- Part: the left hind leg of a toy chameleon that rolls on wheels. It gives the animal its stance but carries no weight and must stay clear of the floor.
- Datum: x back from the drive axle, z up from the floor, in mm.
- Seat: a flat on the ABS body's side, 40 mm left of the toy's middle. It ends near x = 70 and z = 22, where the body curves away. Two round holes, 3.75 wide, go right through its wall, which is 3.3 thick there, at (x, z) = (55, 45) and (62, 45).
- Room: x from 40 to 95, z from 5 to 70, and up to 20 mm out from the seat.
- Loads: children grab the toy by its legs; it weighs 4.1 N. The leg is never taken off.
- Balance: the toy tips forward most easily when its tongue is out, so some extra mass this far back is welcome.
- Quantity: 200,000 a year, indoor use.

A leg that only has to look right and stay on can be a hollow shell, open toward the body. It is moulded in ABS, parted at the rim that lies on the seat, and needs no slides. The heel and toes reach past the seat, so their hollow shows from behind and below, though not from the side.

Two pegs, 3.6 mm across and 3.5 mm long, fit the body's holes with 0.15 mm for glue. ABS bonds well to ABS, and two pegs keep the leg from turning. Each peg is cored against sinking with a hole that tapers from 1.9 to 1.6 mm, 10.5 mm deep in the front peg and 11.5 mm in the rear one. A hole only 7 mm deep would stop 4 to 5 mm short of the thigh's wall, and the solid root there, about 4.4 mm thick, would draw a sink mark on the outside. The deeper holes leave about 2 mm of wall at their ends, measured square to the sloping skin.

The wall is 2 mm: stiff in a child's grip, and its extra mass sits behind the axle, where it helps the balance. The thigh stands 12 mm out from the seat, well within the room. Two toes run into it with 4 mm fillets, which leave no sharp notch where a pull would start a crack. The sole has a groove about 4 mm wide and 1 mm deep at the rim, which leaves 1 mm of wall over it. Cut 1.5 mm higher, it would go about 0.4 mm beyond the 2 mm wall, into the hollow, and leave a feather edge that won't mould cleanly.

The model, in build123d:

```python
"""Rear leg left."""

import math
from itertools import accumulate, pairwise
from build123d import *

LEG_WALLS = (1.5, 2)
DRAFT, SHUT_OFF = 0.7, 3  # the second, of openings where the mould's halves shut on each other
LEG_Y, THIGH_H, TOE_H, TOE_BLEND = 40, 12, 8, 4
FRONT_LEG = ([(-12, 6), (-10, 20), (-6, 37), (2, 50), (12, 51.5), (18.5, 42), (17, 24), (17, 6), (3, 5)], (5, 27), [(-11, 12, 11.5, 7.5, 20), (14, 10.5, 8.5, 6.8, -25)])
REAR_LEG = ([(52, 11), (49, 25), (48.5, 43), (52, 58), (62, 58), (72, 46), (79, 32), (80, 19), (65, 13)], (61, 33), [(53, 17, 9.5, 7, 50), (79, 26, 9.5, 6, 0)])
LEG_PEGS, PEG_D, PEG_L = [[(6, 42), (12.5, 42)], [(55, 45), (62, 45)]], 3.6, 3.5
CORE_D, CORES = 1.6, (10.5, 11.5)  # holes in the rear leg's pegs: width at the end, and depths that leave 2 mm of wall
LEG_NOTCHES, NOTCH_R = [(-2.4, 5), (68.4, 12.5)], 2.75  # the rear one leaves 1 mm of wall over it
SUB, AND = Mode.SUBTRACT, Mode.INTERSECT
UP = (Align.CENTER, Align.CENTER, Align.MIN)


def polar(r, angle, about=(0, 0)):
    return (about[0] + r * math.cos(math.radians(angle)), about[1] + r * math.sin(math.radians(angle)))


def dowel(d, length, lead=0.2):
    """A pin along z with a lead-in at each end."""
    with BuildPart() as pin:
        Cylinder(d / 2, length, align=UP)
        chamfer(pin.edges().filter_by(GeomType.CIRCLE), lead)
    return pin.part


def post(at, d, root, tip, draft=DRAFT):
    """A drafted boss or hole, d across at its tip."""
    return Solid.make_cone(d / 2 + math.tan(math.radians(draft)) * abs(tip - root), d / 2, abs(tip - root), Plane((*at, root), z_dir=(0, 0, tip - root)))


def prism(outline, z0, z1, draft=DRAFT):
    """The outline at z0, narrowing toward z1."""
    face = outline if outline.normal_at().Z > 0 else Face(outline.outer_wire().mirror(Plane.XY))
    way = (0, 0, abs(z1 - z0))
    solid = Solid.extrude_taper(face, way, draft) if draft else Solid.extrude(face, way)
    return Pos(0, 0, z0) * (solid if z1 > z0 else solid.mirror(Plane.XY))


def hull(*circles):
    """A band drawn tight round circles (x, y, r) that all touch it."""
    cx, cy = (sum(c[k] for c in circles) / len(circles) for k in (0, 1))
    ring = sorted(circles, key=lambda c: math.atan2(c[1] - cy, c[0] - cx))
    pairs = list(pairwise([*ring, ring[0]]))
    outs = [math.degrees(math.atan2(b[1] - a[1], b[0] - a[0]) - math.acos((a[2] - b[2]) / math.dist(a[:2], b[:2]))) for a, b in pairs]
    edges = []
    for (a, b), out, following in zip(pairs, outs, [*outs[1:], outs[0]]):
        edges.append(Edge.make_line(polar(a[2], out, a), polar(b[2], out, b)))
        edges.append(Edge.make_three_point_arc(*(polar(b[2], out + (following - out) % 360 * t, b) for t in (0, 0.5, 1))))
    return Face(Wire(edges))


def slab(x=(-400, 400), y=(-400, 400), z=(-400, 400)):
    (x0, x1), (y0, y1), (z0, z1) = sorted(x), sorted(y), sorted(z)
    return Solid.make_box(x1 - x0, y1 - y0, z1 - z0, Plane((x0, y0, z0)))


OVER = 1.2  # a half body runs this far past its parting, and is trimmed there
LEFT_SIDE = Plane((0, 0, 0), x_dir=(1, 0, 0), z_dir=(0, -1, 0))  # sketches in (x, z) that rise to the left


def faired(points, count, closed=False):
    """count points on the smooth curve that a polygon of control points guides."""
    out = []
    ring = [*points, *points[:2]] if closed else [2 * points[0] - points[1], *points[1:-1], 2 * points[-1] - points[-2]]
    spans = len(ring) - 2
    for k in range(count):
        s = k * spans / (count if closed else count - 1)
        i = min(int(s), spans - 1)
        t = s - i
        out.append(ring[i] * ((1 - t) ** 2 / 2) + ring[i + 1] * (0.5 + t - t * t) + ring[i + 2] * (t * t / 2))
    return out


def lofted(grid, wall, closed=False):
    """The solid through rows of points, with its surface moved in by wall. Open rows are shut by a straight line."""
    rows, n = len(grid), len(grid[0])
    beside = (lambda j, d: (j + d) % n) if closed else (lambda j, d: min(max(j + d, 0), n - 1))
    normals = [[(grid[min(i + 1, rows - 1)][j] - grid[max(i - 1, 0)][j]).cross(row[beside(j, 1)] - row[beside(j, -1)]).normalized() for j in range(n)]
               for i, row in enumerate(grid)]
    middle = grid[rows // 2]
    centre = sum(middle, Vector()) / n
    inward = wall * math.copysign(1, sum(v.dot(centre - p) for v, p in zip(normals[rows // 2], middle)))
    moved = [[p + v * inward for p, v in zip(row, ways)] for row, ways in zip(grid, normals)]
    for i in (0, -1):  # the end rows stay flat
        a, b, c = grid[i][0], grid[i][n // 3], grid[i][2 * n // 3]
        square = (b - a).cross(c - a).normalized()
        level = sum(p.dot(square) for p in moved[i]) / n
        moved[i] = [p + square * (level - p.dot(square)) for p in moved[i]]
    curves = [Edge.make_spline(row, periodic=closed, parameters=list(range(n + closed))) for row in moved]
    return Solid.make_loft([Wire([c] if closed else [c, Edge.make_line(row[-1], row[0])]) for c, row in zip(curves, moved)])


def dome(plan, peak, height, full, wall, at, rings=12):
    """A swelling over a closed outline on the plane at, highest over peak. full: 2 is an ellipse in section, more is squarer."""
    edge, top = faired([Vector(*p) for p in plan], 2 * len(plan) + 4, closed=True), Vector(*peak)
    reach = sum((p - top).length for p in edge) / len(edge)
    fine = [(math.cos(t) ** (2 / full), math.sin(t) ** (2 / full)) for t in (k * math.acos(0.07 ** (full / 2)) / 600 for k in range(601))]
    run = [0, *accumulate(math.hypot((b[0] - a[0]) * reach, (b[1] - a[1]) * height) for a, b in pairwise(fine))]
    steps = [next(p for p, s in zip(fine, run) if s >= run[-1] * k / (rings - 1) - 1e-9) for k in range(rings)]
    lean = math.tan(math.radians(2)) * height / reach
    return lofted([[at.from_local_coords(top + (p - top) * (f * (1 - lean * g)) + Vector(0, 0, (height + OVER) * g - OVER)) for p in edge] for f, g in steps], wall, True)


def oval(x, y, a, b, angle=0):
    """Control points of an ellipse."""
    return [tuple(Vector(x, y) + Vector(1.08 * a * math.cos(t), 1.08 * b * math.sin(t)).rotate(Axis.Z, angle))[:2] for t in (k * math.pi / 4 + 0.2 for k in range(8))]


def blended(forms, within, r):
    """The forms as one solid, with a fillet where their curved faces meet."""
    solid = (forms[0].fuse(*forms[1:]) & within).solid()
    curved = [face.edges() for face in solid.faces() if face.geom_type != GeomType.PLANE]
    return solid.fillet(r, [edge for edge in solid.edges() if sum(edge in edges for edges in curved) == 2])


def leg_forms(leg, wall):
    thigh, peak, toes = leg
    at = LEFT_SIDE.offset(LEG_Y)
    return [dome(thigh, peak, THIGH_H, 2.2, wall, at), *(dome(oval(*toe), toe[:2], TOE_H, 2, wall, at.offset(0.1), 9) for toe in toes)]


def leg_notch(at):
    """The groove in a sole."""
    return LEFT_SIDE * prism(hull((at[0], at[1] + 0.3, NOTCH_R), (at[0], at[1] - 9, NOTCH_R)), LEG_Y - 1, LEG_Y + 6, SHUT_OFF)


k = 1

leg = (FRONT_LEG, REAR_LEG)[k]
with BuildPart() as room:
    add(leg_forms(leg, LEG_WALLS[k]))
    add([LEFT_SIDE * post(at, PEG_D + 0.5, 60, LEG_Y - 3) for at in LEG_PEGS[k]], mode=SUB)
with BuildPart() as shell:
    add(blended(leg_forms(leg, 0), slab(y=(-100, 1 - LEG_Y)), TOE_BLEND))
    add(slab(y=(-100, -LEG_Y)), mode=AND)
    add(room.part, mode=SUB)
    add([LEFT_SIDE * Pos(*at, LEG_Y - PEG_L) * dowel(PEG_D, PEG_L + 1, 0.4) for at in LEG_PEGS[k]])
    add([leg_notch(LEG_NOTCHES[k]), *(LEFT_SIDE * post(at, CORE_D, LEG_Y - PEG_L, LEG_Y - PEG_L + deep) for at, deep in zip(LEG_PEGS[k], CORES))], mode=SUB)

result = shell.part
```
